Under a spray chamber's floor, this tray gathers air and water-borne run-off. From its mid-width, the cabinet's front and the ground, it has room for x ±343, y 42 to 640 and z 740 to 1138, where a deck seals on it through 10 × 6 mm foam in a 4 mm gap. Separate 1 mm side plates close its ends, from x ±338 to ±339; one has an air duct with its sill at z 825. A 490 × 390 × 45 filter at z 965, in guides 494 apart, and a 590 × 345 × 22 pan on two runners at z 1046 slide out at the front, behind a cover with M5 screws at x ±314, z 1027.5. About 115 m³/h of fresh air enters above the filter. M5 pressure taps sit above and below it, and a G1/2 socket drains the tray. Five are needed a year.

The tray is wet, must be tight and carries little, so I cut it from 1 mm 304 by laser and fold it: a floor, two walls and a 12 mm lip on each wall for the 10 mm foam. The lips' tops lie at z 1134, which leaves the 4 mm gap.

The floor lies at z 800, with its upper face 24 mm below the duct's sill. That makes a sump of 676 × 572 × 24 mm, or 9.3 litres, with an 18 mm drain hole.

The front opening is stepped. It is 494 wide from z 965, so the filter slides out level, and 600 wide from z 1046 to 1090 for the pan. The shoulders between give the runners' front ends something to be welded to.

Ten slots of 100 × 6 in the rear wall, at z 1060 and 1080, let in the fresh air at about 5.4 m/s. Screws and taps get 6.4 mm holes for pressed-in nuts, as 1 mm of sheet holds little more than one M5 thread.

CAD program (build123d, mm):

```python
"""Spray tray. Below the duct's sill it is a sump of 9 litres. The cross-break that leads to its drain is left out"""

from build123d import *

WIDTH = 1930
DECK_Z = 1140
BAY, SPLIT = 310, 1170  # the seams beside the blank bay and between the chambers
MODULES = ((BAY, SPLIT), (SPLIT, WIDTH))
MIDDLES = tuple((a + b) / 2 for a, b in MODULES)
SKIN, DECK_T, DUCT_T = 1.5, 2, 1
TUBE = 40
FRAME_Z1 = DECK_Z - DECK_T
INSET = SKIN + TUBE / 2
OPENING_W = 686
OPENING_XS = (MIDDLES[0], WIDTH - SKIN - TUBE - OPENING_W / 2)
STATIONS = (INSET, *(x + side * (OPENING_W + TUBE) / 2 for x in OPENING_XS for side in (-1, 1)))
FAN_RAIL_X = BAY - 12.5  # under the fan shelf's inner edge
INTAKE_SLOT = (100, 6)
INTAKE_PITCH = 120
INTAKE_SLOTS = 5
TRAY_GAP = 4
TRAY_BAYS = ((STATIONS[0], FAN_RAIL_X), STATIONS[1:3], STATIONS[3:])  # the rails that carry fan box, drum tray and spray tray
TRAY_XS, TRAY_WS = zip(*(((a + b) / 2, b - a - TUBE - 2 * TRAY_GAP) for a, b in TRAY_BAYS))
TRAY_Y0, TRAY_Y1, TRAY_Z0, TRAY_Z1, TRAY_LIP = 46, 620, 800, FRAME_Z1 - TRAY_GAP, 12
PREFILTER = (490, 390, 45)
PREFILTER_PLAY = 2
PREFILTER_Z = 965
FILTER_SLOT = (600, 125)  # prefilter and catch pan come out at the front
FILTER_SLOT_Z = PREFILTER_Z + FILTER_SLOT[1] / 2
SLOT_SCREWS = ((-314, 0), (314, 0))
CATCH_Z = 1046
MAKE_UP_ZS = (1060, 1080)  # two rows of slots let fresh air into the spray tray, ahead of its prefilter
DRAIN_AT = (250, 130)
DRAIN_D = 18
PRESSURE_TAPS = ((200, PREFILTER_Z + 50), (230, PREFILTER_Z - 50))  # x and z on its rear wall
CLINCH_HOLE = {5: 6.4, 6: 8.7}
X, Y, Z = Vector(1, 0, 0), Vector(0, 1, 0), Vector(0, 0, 1)
HIGH = (Align.CENTER, Align.CENTER, Align.MAX)
CUT = Mode.SUBTRACT


def facing(normal, points):
    """Places on a face, with their z pointing out of it."""
    return [Location(Plane(point, x_dir=X if abs(normal.X) < 0.5 else Y, z_dir=normal)) for point in points]


def drill(normal, points, d, depth):
    with Locations(*facing(normal, points)):
        Cylinder(d / 2, depth, align=HIGH, mode=CUT)


def folded(plane, points, radii, t=SKIN):
    """The section of folded sheet: it lies left of the square-cornered line through points, with these inside radii."""
    line = [Vector(p) for p in points]
    left = [Z.cross((b - a).normalized()) for a, b in zip(line, line[1:])]
    other = [p + t * n for p, n in zip(line, [left[0], *(a + b for a, b in zip(left, left[1:])), left[-1]])]
    with BuildSketch(plane) as section:
        Polygon(*other[::-1], *line, align=None)
        for k, radius in enumerate(radii, 1):
            outside, inside = (line[k], other[k]) if left[k - 1].cross(left[k]).Z > 0 else (other[k], line[k])
            fillet(section.vertices().sort_by_distance(inside)[0], radius)
            fillet(section.vertices().sort_by_distance(outside)[0], radius + t)
    return section.sketch


def intake_slots(rises, mode=CUT):
    with Locations(*[(0, rise) for rise in rises]):
        with GridLocations(INTAKE_PITCH, 0, INTAKE_SLOTS, 1):
            SlotOverall(*INTAKE_SLOT, mode=mode)


FRONT_WALL, REAR_WALL = Plane.XZ.offset(-TRAY_Y0 - DUCT_T), Plane.XZ.offset(-TRAY_Y1)
CURB_W = PREFILTER[0] + 2 * PREFILTER_PLAY


def trough(width):
    """Floor, front and rear wall, with a lip on each wall for the seal under the deck."""
    line = [(TRAY_Y0 + TRAY_LIP, TRAY_Z1), (TRAY_Y0, TRAY_Z1), (TRAY_Y0, TRAY_Z0), (TRAY_Y1, TRAY_Z0), (TRAY_Y1, TRAY_Z1 - DUCT_T), (TRAY_Y1 + TRAY_LIP, TRAY_Z1 - DUCT_T)]
    extrude(folded(Plane.YZ, line, [DUCT_T] * 4, DUCT_T), amount=width / 2 - DUCT_T, both=True)


def filter_slot(shoulder):
    """Level with the filter's underside between its guides, and wider above a shoulder on each side."""
    with BuildSketch(FRONT_WALL) as slot:
        with Locations((0, PREFILTER_Z + FILTER_SLOT[1])):
            Rectangle(CURB_W, FILTER_SLOT[1], align=(Align.CENTER, Align.MAX))
            Rectangle(FILTER_SLOT[0], FILTER_SLOT[1] - shoulder, align=(Align.CENTER, Align.MAX))
        fillet(slot.vertices(), 1)
        with Locations(*[(x, FILTER_SLOT_Z + z) for x, z in SLOT_SCREWS]):
            Circle(CLINCH_HOLE[5] / 2)
    extrude(slot.sketch, amount=DUCT_T, mode=CUT)


with BuildPart() as tray:
    trough(TRAY_WS[2])
    filter_slot(CATCH_Z - PREFILTER_Z)  # the runners' front ends are welded to its shoulders
    with BuildSketch(REAR_WALL):
        intake_slots(MAKE_UP_ZS, Mode.ADD)
        with Locations(*PRESSURE_TAPS):
            Circle(CLINCH_HOLE[5] / 2)
    extrude(amount=DUCT_T, mode=CUT)
    drill(-Z, [(*DRAIN_AT, TRAY_Z0)], DRAIN_D, DUCT_T)

result = tray.part
```
